Sun front for a pair of reading glasses: it carries two sun lenses, is lowered onto the worn frame with one hand, and must not slide down or touch the nose.

From the centre plane (x 0), the frame's lowest point (z 0), y forward: the frame's face is two spheres, radius 133.3 mm, centred at x ±22, y −130, z 24. The frame is 142.4 mm wide. Its bridge is 3.3 mm deep, with its top at z 39.5 and its hollow back at y 0.9. Magnets in the frame, 4 mm across, lie 0.8 mm behind its face, square to it at x ±61.5, z 41.6, north forward. Ours are 4 x 1.5 mm and should face them within 1 mm; each pair pulls about 1.8 N.

The sun lenses are 50.3 x 44.2 x 1.1 mm with a 110° edge, and bulge if squeezed hard. The reading lenses stop 0.8 mm behind the frame's face; keep 1 mm between. Tugs reach 10 N. Make 100,000 a year.

Magnets resist sliding only by friction and a weak pull back into line, so the clip hangs on the bridge instead. A crescent ledge, 16 mm wide and 1.1 mm thick, rests on top, and a lip 4.4 mm wide drops 3 mm into the hollow behind. The lip is 1.4 mm thick at its root: a 10 N tug at its end gives 30 / 1.44 = 21 MPa, which PA6 bears. Its round end and an inner face sloped 5° lead it in.

The body is 2.7 mm deep and its back follows the frame's face. The magnets sit, north forward like the frame's, in pockets open to the rear, sunk 0.15 mm, so the pairs face each other across 0.95 mm.

The lens groove is 0.6 mm deep in mid-thickness, with lips of about 0.5 mm, and only 0.15 mm smaller than the lens, to spare its curve. It holds the sun lens 1.6 mm from the reading lens. The part is injection moulded, with a slide for the inside of the hook that draws down through the nose gap. The magnet pockets lean 19° from the mould's draw, so each needs a slanting core pin that withdraws before the part is ejected. The lens grooves strip off their cores as the warm rims stretch by under 3%.

The model, in CadQuery:

```python
"""Clip front."""

from math import cos, hypot, radians, sin, sqrt, tan
import cadquery as cq

BASE_R, CURVE_X, CURVE_Z = 130, 22, 24  # base curve 4
ARCH, ARCH_R, ARCH_FOOT_R = 1.8, 10, 7
HALF_WIDTH, END_Z, END_H, CORNER_R = 71.2, 40, 6.2, 1
BRIDGE_TOP, BRIDGE_LOW = 39.5, 34.6
SADDLE = [(4, 0), (8, 0.1), (12, 1.8)]  # z from the top of the bridge
BROW = [(18.5, 44.8), (27.5, 47.6), (38, 48.8), (49.5, 47.9), (58, 45.8), (66, 43.7)]
CHEEK = [(3.4, 34.2), (5.5, 32.2), (6.7, 28.5), (9.7, 18.5), (14.8, 9), (25, 2), (37, 0), (48, 2.2), (57.5, 9.2), (62.5, 19.5),
         (64, 29.5), (65.1, 34.7), (67.8, 36.8)]
FRAME_T, FRAME_EDGE_R = 3.3, 0.4
BEVEL = 110
WRAP = 6.2  # the slope of the curve at the middle of each lens
CLIP_T, CLIP_EDGE_R = 2.7, 0.3
CLIP_WINDOW = [(11.2, 30.5), (13, 37.4), (20.2, 43), (36.5, 46.3), (48.5, 45), (57, 40), (60.3, 29.5), (58.5, 18.5), (54.5, 11),
               (45.5, 5), (37, 3.3), (27, 4.3), (17.8, 10.2), (12.8, 21)]
SUN_GROOVE = 0.6
SUN_AT = FRAME_T + CLIP_T / 2
CLIP_BRIDGE_TOP, LEDGE_W, LEDGE_T = 40.8, 16, 1.1
HOOK_W, HOOK_T, HOOK_DROP, HOOK_ROOT_R = 4.4, 1.4, 3, 0.7
HOOK_Y, HOOK_LEAD, HOOK_INNER_R = 0.4, 5, 0.5  # the lip's inner face at its root, its slope and its fillet
MAGNET_D, MAGNET_X, MAGNET_Z = 4, 60.5, 41.2
CLIP_MAGNET_T = 1.5
CLIP_MAGNET_SUNK = 0.15
GLUE_GAP = 0.05
CLIP_FLOOR = FRAME_T + CLIP_MAGNET_SUNK + CLIP_MAGNET_T


def on_curve(x, z, depth):
    return cq.Vector(x, sqrt((BASE_R + depth) ** 2 - (abs(x) - CURVE_X) ** 2 - (z - CURVE_Z) ** 2) - BASE_R, z)


def tangent_plane(side, x, z, depth):
    """A plane on the curve at this depth, facing forward, on the radius through a point of the frame's back."""
    foot = on_curve(side * x, z, 0)
    normal = (foot - cq.Vector(side * CURVE_X, -BASE_R, CURVE_Z)).normalized()
    return cq.Plane(foot + normal * depth, normal=normal)


def magnet_plane(side, depth):
    return tangent_plane(side, MAGNET_X, MAGNET_Z, depth)


def behind(depth):
    """All that lies behind the curve at this depth."""
    r, arch_r, foot_r = BASE_R + depth, ARCH_R + depth, ARCH_FOOT_R - depth
    arch_y = BASE_R + ARCH - ARCH_R

    # centre of the fillet between the arch and the base curve
    to_arch, to_base = ARCH_R + ARCH_FOOT_R, BASE_R + ARCH_FOOT_R
    span = hypot(CURVE_X, arch_y)
    along = (to_arch**2 - to_base**2 + span**2) / (2 * span)
    across = sqrt(to_arch**2 - along**2)
    fx = (along * CURVE_X + across * arch_y) / span
    fy = arch_y + (across * CURVE_X - along * arch_y) / span

    # where the fillet meets the arch and the base curve
    ax, ay = fx * arch_r / to_arch, arch_y + (fy - arch_y) * arch_r / to_arch
    bx, by = CURVE_X + (fx - CURVE_X) * r / to_base, fy * r / to_base

    side_x, low_y = 95, BASE_R - 45
    side_y = sqrt(r**2 - (side_x - CURVE_X) ** 2)
    start = cq.Plane((0, -BASE_R, CURVE_Z), (1, 0, 0), (0, sin(radians(25)), cos(radians(25))))
    return (
        cq.Workplane(start)
        .moveTo(-side_x, low_y)
        .lineTo(side_x, low_y)
        .lineTo(side_x, side_y)
        .threePointArc((CURVE_X, r), (bx, by))
        .threePointArc((fx, fy - foot_r), (ax, ay))
        .threePointArc((0, arch_y + arch_r), (-ax, ay))
        .threePointArc((-fx, fy - foot_r), (-bx, by))
        .threePointArc((-CURVE_X, r), (-side_x, side_y))
        .close()
        .revolve(50, (0, 0, 0), (1, 0, 0))
    )


def eye_line(window, side, grow=0, count=36):
    """Points (x, z) round a lens opening, grown outward."""
    line = cq.Edge.makeSpline([cq.Vector(x, z, 0) for x, z in window], periodic=True)
    points = [line.positionAt(k / count) + line.tangentAt(k / count).cross(cq.Vector(0, 0, -grow)) for k in range(count)]
    return [(side * p.x, p.y) for p in points]


def ridge(window, side, groove, at, inset=0, rise=0, count=36):
    """Points round the bottom of a lens groove; or drawn in from there, and moved forward along the lens's axis."""
    axis = cq.Vector(side * sin(radians(WRAP)), cos(radians(WRAP)), 0)
    line = cq.Edge.makeSpline([on_curve(x, z, at) for x, z in eye_line(window, side, groove)], periodic=True)
    return [
        line.positionAt(k / count) + axis.cross(line.tangentAt(k / count)).normalized() * (side * inset) + axis * rise
        for k in range(count)
    ]


def bevelled(window, side, groove, at):
    """A body with a sharp V edge that follows the curve, for the groove."""
    run = tan(radians(BEVEL / 2))
    rings = [ridge(window, side, groove, at, abs(rise) / run, rise) for rise in (-run, 0, run)]
    rings = [[cq.Vector(p.x, -15, p.z) for p in rings[0]], *rings, [cq.Vector(p.x, 15, p.z) for p in rings[-1]]]
    wires = [
        cq.Wire.assembleEdges([cq.Edge.makeSpline(ring, periodic=True, parameters=list(range(len(ring) + 1)))])
        for ring in rings
    ]
    return cq.Workplane(obj=cq.Solid.makeLoft(wires, True))


def both_halves(middle, points):
    return [*[(-x, z) for x, z in reversed(points)], (0, middle), *points]


def rounded_line(points, inward):
    """A symmetric spline with a corner arc at each end; inward is 1 if the part lies above it, -1 if below."""
    line = cq.Edge.makeSpline([cq.Vector(x, 0, z) for x, z in points])

    def arc_centre(t):
        along = line.tangentAt(t)
        return line.positionAt(t) + cq.Vector(-along.z, 0, along.x) * (inward * CORNER_R)

    # where the right-hand arc meets the spline
    low, high = 0.9, 1.0
    for _ in range(40):
        t = (low + high) / 2
        if arc_centre(t).x < HALF_WIDTH - CORNER_R:
            low = t
        else:
            high = t

    middle = line.trim(line.paramAt(1 - t), line.paramAt(t))
    arcs = []
    for side, end in ((-1, middle.startPoint()), (1, middle.endPoint())):
        centre = cq.Vector(side * (HALF_WIDTH - CORNER_R), 0, arc_centre(t).z)
        foot = centre + cq.Vector(side * CORNER_R, 0, 0)
        halfway = centre + ((end - centre) + (foot - centre)).normalized() * CORNER_R
        arcs.append(cq.Edge.makeThreePointArc(foot, halfway, end))
    return arcs[0], middle, arcs[1]


def front(bridge_top, window, back, thickness, edge_r):
    """Two rims, a bridge and two ends, cut from a curved slab."""
    saddle = [(x, bridge_top + rise) for x, rise in SADDLE]
    upper = rounded_line(both_halves(bridge_top, [*saddle, *BROW, (HALF_WIDTH, END_Z + END_H / 2)]), -1)
    lower = rounded_line(both_halves(BRIDGE_LOW, [*CHEEK, (HALF_WIDTH, END_Z - END_H / 2)]), 1)
    left = cq.Edge.makeLine(lower[0].startPoint(), upper[0].startPoint())
    right = cq.Edge.makeLine(upper[2].startPoint(), lower[2].startPoint())
    outline = cq.Wire.assembleEdges([left, *upper, right, *reversed(lower)])
    body = (
        cq.Workplane("XZ")
        .add(outline)
        .toPending()
        .spline(eye_line(window, -1), periodic=True, makeWire=True)
        .spline(eye_line(window, 1), periodic=True, makeWire=True)
        .extrude(20, both=True)
        .intersect(behind(back + thickness))
        .cut(behind(back))
    )
    edges = [e for f in body.faces("%SPHERE or %TORUS").vals() for e in f.Edges()]
    rims = [e for e in edges if sum(e.isSame(other) for other in edges) == 1]
    return body.newObject(rims).fillet(edge_r)


def magnet_pocket(side, floor, length=FRAME_T):
    """A round blind pocket that opens to the rear."""
    return cq.Workplane(magnet_plane(side, floor)).circle(MAGNET_D / 2 + GLUE_GAP).extrude(-length)


def hook():
    """A crescent ledge that lies on the frame's bridge, and a round-ended lip that hangs from it in the hollow behind."""
    top, low, rear = BRIDGE_TOP + LEDGE_T, BRIDGE_TOP - HOOK_DROP, HOOK_Y - HOOK_T
    root = on_curve(LEDGE_W / 2, BRIDGE_TOP, SUN_AT).y
    crescent = (  # with its root in the clip's bridge
        cq.Workplane("XY", origin=(0, 0, top))
        .moveTo(-LEDGE_W / 2, root)
        .threePointArc((0, rear), (LEDGE_W / 2, root))
        .lineTo(0, root + ARCH)
        .close()
        .extrude(low - top - 1)
        .edges("%CIRCLE and >Z")
        .fillet(FRAME_EDGE_R)
    )
    half = HOOK_W / 2
    tee = (  # lip and ledge, from behind
        cq.Workplane("XZ")
        .moveTo(-LEDGE_W, top + LEDGE_T)
        .lineTo(-LEDGE_W, BRIDGE_TOP)
        .lineTo(-half - HOOK_ROOT_R, BRIDGE_TOP)
        .tangentArcPoint((HOOK_ROOT_R, -HOOK_ROOT_R))
        .lineTo(-half, low + half)
        .threePointArc((0, low), (half, low + half))
        .lineTo(half, BRIDGE_TOP - HOOK_ROOT_R)
        .tangentArcPoint((HOOK_ROOT_R, HOOK_ROOT_R))
        .lineTo(LEDGE_W, BRIDGE_TOP)
        .lineTo(LEDGE_W, top + LEDGE_T)
        .close()
        .extrude(10, both=True)
    )
    room = (  # for the frame's bridge
        cq.Workplane("YZ")
        .moveTo(HOOK_Y, BRIDGE_TOP)
        .lineTo(10, BRIDGE_TOP)
        .lineTo(10, low - 1)
        .lineTo(HOOK_Y - (HOOK_DROP + 1) * tan(radians(HOOK_LEAD)), low - 1)
        .close()
        .extrude(LEDGE_W, both=True)
        .faces(">Z")
        .edges("<Y")
        .fillet(HOOK_INNER_R)
    )
    return crescent.intersect(tee).cut(room)


def make_clip_front():
    clip = front(CLIP_BRIDGE_TOP, CLIP_WINDOW, FRAME_T, CLIP_T, CLIP_EDGE_R).union(hook())
    for side in (-1, 1):
        clip = clip.cut(magnet_pocket(side, CLIP_FLOOR)).cut(bevelled(CLIP_WINDOW, side, SUN_GROOVE, SUN_AT))
    return clip


result = make_clip_front()
```
